The outer arm of a six-axis robot, 60 a year, joins the roll drive to a bending wrist and houses the wrist's motor; all sizes run from the point where roll and bend axes cross. The roll drive's output seats 332 mm behind, with a 70 mm pilot, eight M6 screws with 12 mm washers on a 48 mm circle and a 6 mm dowel at 27 mm radius; the bend reducer bolts on 45 mm to one side (73 mm pilot, twelve M3 on 79), a 37 × 7 mm bearing sits flush at 45 mm on the other, and between them swings a wrist 68 mm wide that reaches 69 mm back. A 60 mm square motor, 95 long with an 11 mm connector hood, lies crosswise 165 mm behind, its plate held by four M4 at 56 × 77, while the wrist carries 10 kg at 215 mm ahead and the roll drive peaks at 74 N m.

Every gram here loads the joints behind, and the piece is a hollow shell with a fork. I cast it in A356 aluminium, in sand round a core, with 6 mm walls, and bring it to T6 before machining.

The fork is 70 mm wide and leaves the wrist 1 mm on either side. Its throat lies 76 mm behind the bend axis, 7 clear of the swinging wrist. Reducer pilot and bearing seat are bored in one set-up, because they share an axis.

A window of 106 × 66 mm through the sides lets the motor in crosswise with its hood. The roll drive's screws can only be driven from the front, so the throat has a 62 mm hole: the washers on the 48 mm circle reach 60. The rear wall under them is 10 mm thick. Flat seats on both sides, with tapped holes, take covers over motor and belt.

CAD program (CadQuery, mm):

```python
"""Forearm: x runs forward along the roll axis (axis 4) from the elbow, z along the bend axis (axis 5). The two cross at x = FOREARM, and the bend reducer sits on the -z side."""

import math
import cadquery as cq

PITCH = {3: 0.5, 4: 0.7, 5: 0.8, 6: 1, 8: 1.25, 10: 1.5, 12: 1.75, 14: 1.5, 16: 2}  # M14 is a fine thread
TAP_DRILL = {3: 2.5, 4: 3.3, 5: 4.2, 6: 5, 8: 6.8, 10: 8.5, 12: 10.2, 14: 12.5, 16: 14}
CLEAR = {3: 3.4, 4: 4.5, 5: 5.5, 6: 6.6, 8: 9, 10: 11, 12: 13.5, 16: 17.5}
DRILL_POINT, RUN_OUT = 140, 3  # point angle; pitches of plain hole under a blind thread
STOCK, LEAD, PLAY = 3, 0.5, 0.04  # machining stock on castings, lead-in chamfers, clearance of pilots
RACE_FIT = 0.02
X, Y, Z = cq.Vector(1, 0, 0), cq.Vector(0, 1, 0), cq.Vector(0, 0, 1)
CENTRE = [(0, 0)]


def face(x, y, z, out=Z):
    """The plane through a point that looks out of the metal."""
    return cq.Plane((x, y, z), Y if abs(out.x) > 0.9 else X, out)


def polar(r, angle):
    return r * math.cos(math.radians(angle)), r * math.sin(math.radians(angle))


def circle(pcd, n, start=0):
    return [polar(pcd / 2, start + 360 * k / n) for k in range(n)]


def corners(w, h):
    return [(w / 2, h / 2), (-w / 2, h / 2), (-w / 2, -h / 2), (w / 2, -h / 2)]


def pairs(*points):
    return [(x, side * y) for x, y in points for side in ((1, -1) if y else (1,))]


FOREARM = 650
SEAM = 315  # axis 4's seam from the elbow
PULLEY_TEETH = 30
BELT_PITCH = 3
BELT_L = 420
BELT_CENTRES = (BELT_L - PULLEY_TEETH * BELT_PITCH) / 2
FOREARM_ROWS = [(SEAM - STOCK, -58, 58, -58, 58, 2, 0), (350, -59, 59, -61, 58, 2.1, 0), (400, -60, 60, -72, 59, (2.4, 2.8), 0), (460, -60, 60, -80, 60, (3, 4), 0),
                (560, -53, 53, -80, 60, (3.6, 4.5), 0), (645, -46, 46, -80, 59, (4, 5), 0), (FOREARM + 46, -46, 46, -79, 57, (4, 5), 0)]
FOREARM_WALL = 6
CHEEK = 45
GAP = 35
THROAT = FOREARM - 76
NEAR_COVER_X = 438
FAR_COVER_X = 420
ROLL_FACE, ROLL_HUB, ROLL_OUT_BOLTS, ROLL_DOWEL_R, REAR_WALL = SEAM + 3, 70, circle(48, 8, 22.5), 27, 10
MOTOR_5_X = FOREARM - BELT_CENTRES
WINDOW, WINDOW_X, THROAT_HOLE = (106, 66, 8), 496, 62
PLATE_BOLTS = corners(56, 77)
BEND_BOLTS = circle(79, 12, 15)
BEND_PILOT = 73
NEAR_SIDE, FAR_SIDE, FOREARM_END = face(0, 0, CHEEK), face(0, 0, -CHEEK, -Z), face(SEAM + 0.5, 0, 0, -X)
ROLL_SEAT = face(ROLL_FACE, 0, 0, -X)
FOREARM_PAD = (402, 47, 0)  # on the parting line


def spun(profile, at, points=CENTRE):
    """Solids of a profile of (radius, height) about the plane's z, one at each point."""
    tool = cq.Workplane("XZ").polyline(profile).close().revolve(360, (0, 0), (0, 1)).val()
    return cq.Workplane(at).pushPoints(points).eachpoint(lambda loc: tool.moved(loc), True)


def holes(at, points, d, depth, kind):
    """kind: clear, blind, ream, tap (blind, depth of thread) or thread (through)"""
    r, deep = d / 2, depth
    profile = [(0, 0), (r, 0), (r, -depth)]
    if kind == "tap":
        r, deep = TAP_DRILL[d] / 2, depth + RUN_OUT * PITCH[d]
        profile += [(r, -depth), (r, -deep)]
    point = r / math.tan(math.radians(DRILL_POINT / 2)) if kind in ("tap", "blind") else 0
    return spun(profile + [(0, -deep - point)], at, points)


def zero_mark(on, depth=3):
    """A drilled dot. Each axis has one on either side of its joint, and is mastered with the two in line"""
    return holes(on, CENTRE, 3, depth, "blind")


def recess(floor, d, height, lead=0):
    """Round, from its floor up; lead: chamfer at its mouth"""
    r = d / 2
    if lead:
        return spun([(0, 0), (r, 0), (r, height - lead), (r + lead, height), (r + lead, height + 0.2), (0, height + 0.2)], floor)
    return spun([(0, 0), (r, 0), (r, height), (0, height)], floor)


def pocket(floor, w, h, r, height, both=False):
    outline = cq.Sketch().rect(w, h).vertices().fillet(r)
    return cq.Workplane(floor).placeSketch(outline).extrude(height, both=both)


def section(x, y0, y1, z0, z1, n, mid, slope):
    """The outline across X at x: y0 to y1 wide at height mid, z0 to z1 high. n: 2 an ellipse, 6 nearly square. Both halves lean in from mid by slope."""
    y, half, edges = (y0 + y1) / 2, (y1 - y0) / 2, []
    for high, power in zip((z1 - mid, z0 - mid), n):
        lean = min(slope * abs(high), 0.6 * half)
        turns = [k * math.pi / 400 for k in range(401)]
        rise = [abs(math.sin(t)) ** (2 / power) if 0 < k < 400 else 0 for k, t in enumerate(turns)]
        fine = [cq.Vector(x, y + (half - lean * r) * math.copysign(abs(math.cos(t)) ** (2 / power), math.cos(t)), mid + high * r) for t, r in zip(turns, rise)]
        run = [0]
        for a, b in zip(fine, fine[1:]):
            run.append(run[-1] + (b - a).Length)
        points = [fine[0]]
        for k in range(1, 12):
            s = run[-1] * k / 12
            i = max(j for j in range(400) if run[j] <= s)
            points.append(fine[i] + (fine[i + 1] - fine[i]) * ((s - run[i]) / (run[i + 1] - run[i])))
        points.append(fine[-1])
        ways = [cq.Vector(0, -lean, way * high).normalized() * (run[-1] / 12) for way in (1, -1)]
        edges.append(cq.Edge.makeSpline(points, ways, parameters=list(range(13)), scale=False))
    return cq.Wire.assembleEdges(edges)


def barrel(row, depth):
    """Rows that close an end round about z."""
    x, y0, y1, z0, z1, n, mid = row
    y, out = (y0 + y1) / 2, []
    for f in (0.12, 0.2, 0.3, 0.4, 0.5, 0.6, 0.7, 0.8, 0.87, 0.93, 0.97, 0.99, 1):
        fz = 1 - (1 - f) ** 4 * 1.3
        out.append((x + depth * (1 - math.sqrt(1 - f * f)), y + (y0 - y) * f, y + (y1 - y) * f, mid + (z0 - mid) * fz, mid + (z1 - mid) * fz, n, mid))
    return out


def even(rows):
    """Rows at even steps, on curves that pass through the given ones and never overshoot them."""
    flat = [(*r[:5], *(r[5] if isinstance(r[5], tuple) else (r[5], r[5])), r[6]) for r in rows]
    gaps = [math.hypot(b[0] - a[0], max(abs(v - u) for u, v in zip(a[1:5], b[1:5]))) for a, b in zip(flat, flat[1:])]
    rates = [[(v - u) / h for u, v in zip(a, b)] for a, b, h in zip(flat, flat[1:], gaps)]
    slopes = [rates[0], *([2 * p * q / (p + q) if p * q > 0 else 0 for p, q in zip(a, b)] for a, b in zip(rates, rates[1:])), rates[-1]]
    out, count = [], min(max(round(sum(gaps) / 15), 20), 40)
    for i in range(count):
        s, k = i * sum(gaps) / (count - 1), 0
        while k < len(gaps) - 1 and s > gaps[k]:
            s, k = s - gaps[k], k + 1
        t, h = s / gaps[k], gaps[k]
        r = [(1 + 2 * t) * (1 - t) ** 2 * a + t * (1 - t) ** 2 * h * p + t * t * (3 - 2 * t) * b + t * t * (t - 1) * h * q for a, b, p, q in zip(flat[k], flat[k + 1], slopes[k], slopes[k + 1])]
        out.append((*r[:5], (r[5], r[6]), r[7]))
    return out


def body(rows, end, wall=0, draft=1.5):
    """A smooth solid along X through rows (x, y0, y1, z0, z1, n, mid); end is the radius of its round end. With wall: the room inside it."""
    if wall:
        def lean(k, i):
            a, b = rows[max(k - 1, 0)], rows[min(k + 1, len(rows) - 1)]
            return math.hypot(1, (b[i] - a[i]) / (b[0] - a[0]))
        inner = [(r[0], *(r[i] + wall * lean(k, i) * (1 if i % 2 else -1) for i in range(1, 5)), *r[5:]) for k, r in enumerate(rows)]
    else:
        inner = rows
    spaced = even(inner[:-1] + barrel((inner[-1][0] - wall, *inner[-1][1:]), wall - end)[::-1])
    near = [(spaced[max(k - 1, 0)], spaced[min(k + 1, len(spaced) - 1)]) for k in range(len(spaced))]
    steep = [min(math.hypot(1, max(abs(b[1] - a[1]), abs(b[2] - a[2])) / (b[0] - a[0])), 4) for a, b in near]
    return cq.Solid.makeLoft([section(*r, math.tan(math.radians(draft)) * s) for r, s in zip(spaced, steep)])


def block(x0, x1, y0, y1, z0, z1):
    return cq.Workplane("XY", origin=(x0, y0, z0)).box(x1 - x0, y1 - y0, z1 - z0, centered=False)


def forearm_skin(wall=0):
    return cq.Workplane(obj=body(FOREARM_ROWS, FOREARM_ROWS[-1][0] - FOREARM, wall))


def forearm_outside():
    outside = forearm_skin()
    for x, way in ((NEAR_COVER_X, 1), (FAR_COVER_X, -1)):
        step = [(x + STOCK + 1, way * (CHEEK + STOCK)), (720, way * (CHEEK + STOCK)), (720, way * 90), (x + 1, way * 90)]
        outside = outside.cut(cq.Workplane("XZ").polyline(step).close().extrude(70, both=True))
    pad = cq.Solid.makeCone(15 + 16 * math.tan(math.radians(10)), 15, 16, cq.Vector(*FOREARM_PAD), Y)
    return outside.union(cq.Workplane(obj=pad))


def fork_core():
    """A block with draft, equally deep on both sides of its parting plane."""
    w, h, depth = 140, 130, GAP - STOCK
    lean = 2 * depth * math.tan(math.radians(1.5))
    return (
        cq.Workplane("XY", origin=(THROAT + 75, 0, -depth))
        .rect(w - lean, h - lean)
        .workplane(offset=depth)
        .rect(w, h)
        .workplane(offset=depth)
        .rect(w - lean, h - lean)
        .loft(ruled=True)
    )


def forearm_room():
    room = forearm_skin(FOREARM_WALL).intersect(block(ROLL_FACE + REAR_WALL + STOCK, THROAT - 10, -70, 70, -80, 80))
    for x, way in ((NEAR_COVER_X, 1), (FAR_COVER_X, -1)):
        room = room.cut(block(x - FOREARM_WALL, THROAT, -70, 70, *sorted((way * GAP, way * 90))))
    cable_way = (
        cq.Workplane("XY")
        .polyline([
            (SEAM - STOCK, 0), (SEAM - STOCK, 14), (ROLL_FACE + 20, 14), (ROLL_FACE + 20, 10),
            (THROAT - 20, 10), (THROAT - 20, THROAT_HOLE / 2), (THROAT + 10, THROAT_HOLE / 2), (THROAT + 10, 0),
        ])
        .close()
        .revolve(360, (0, 0), (1, 0))
    )
    return (
        room.union(pocket(face(WINDOW_X, 0, 0), *WINDOW, CHEEK + STOCK, both=True))
        .union(cable_way)
        .union(fork_core())
    )


forearm = forearm_outside().cut(forearm_room())

# near side: cover seat, bearing, cover screws
forearm = (
    forearm.cut(pocket(face(NEAR_COVER_X + 140, 0, CHEEK), 280, 150, 10, 20))
    .cut(recess(face(FOREARM, 0, GAP - STOCK - 1), 37 - RACE_FIT, CHEEK - GAP + STOCK + 1, LEAD))
    .cut(holes(NEAR_SIDE, pairs((474, 39), (562, 37), (646, 34), (684, 0)), 4, 6.5, "tap"))
)

# far side: cover seat, bend reducer, motor plate, cover screws
forearm = (
    forearm.cut(pocket(face(FAR_COVER_X + 145, 0, -CHEEK, -Z), 290, 150, 10, 40))
    .cut(recess(face(FOREARM, 0, -GAP + STOCK + 1, -Z), BEND_PILOT + PLAY, CHEEK - GAP + STOCK + 1, LEAD))
    .cut(holes(face(FOREARM, 0, -CHEEK, -Z), BEND_BOLTS, 3, CHEEK - GAP + STOCK, "thread"))
    .cut(holes(face(MOTOR_5_X, 0, -CHEEK, -Z), PLATE_BOLTS, 4, 6.5, "tap"))
    .cut(holes(FAR_SIDE, pairs((432, 28), (540, 41), (604, 38)), 4, 6.5, "tap"))
)

# fork
forearm = forearm.cut(pocket(face(THROAT + 75, -62, 0, Y), 150, 2 * GAP, 10, 124))

# rear end: face, pilot, cable way, bolts and dowel of the roll axis
forearm = (
    forearm.cut(recess(FOREARM_END, 124, STOCK + 2))
    .cut(recess(ROLL_SEAT, ROLL_HUB + PLAY, ROLL_FACE - SEAM - 0.5, LEAD))
    .cut(recess(face(SEAM + 17.5, 0, 0, -X), 36, 14.5))
    .cut(holes(ROLL_SEAT, ROLL_OUT_BOLTS, CLEAR[6], REAR_WALL + STOCK, "clear"))
    .cut(holes(ROLL_SEAT, [(ROLL_DOWEL_R, 0)], 6, REAR_WALL + STOCK, "ream"))
    .cut(recess(face(ROLL_FACE + REAR_WALL, 0, 0, X), 62, 4))
)

forearm = (
    forearm.cut(zero_mark(face(SEAM + 10, 0, -59, -Z), 2))
    .cut(zero_mark(face(FOREARM, 45, -40, Y), 2))
)

result = forearm
```
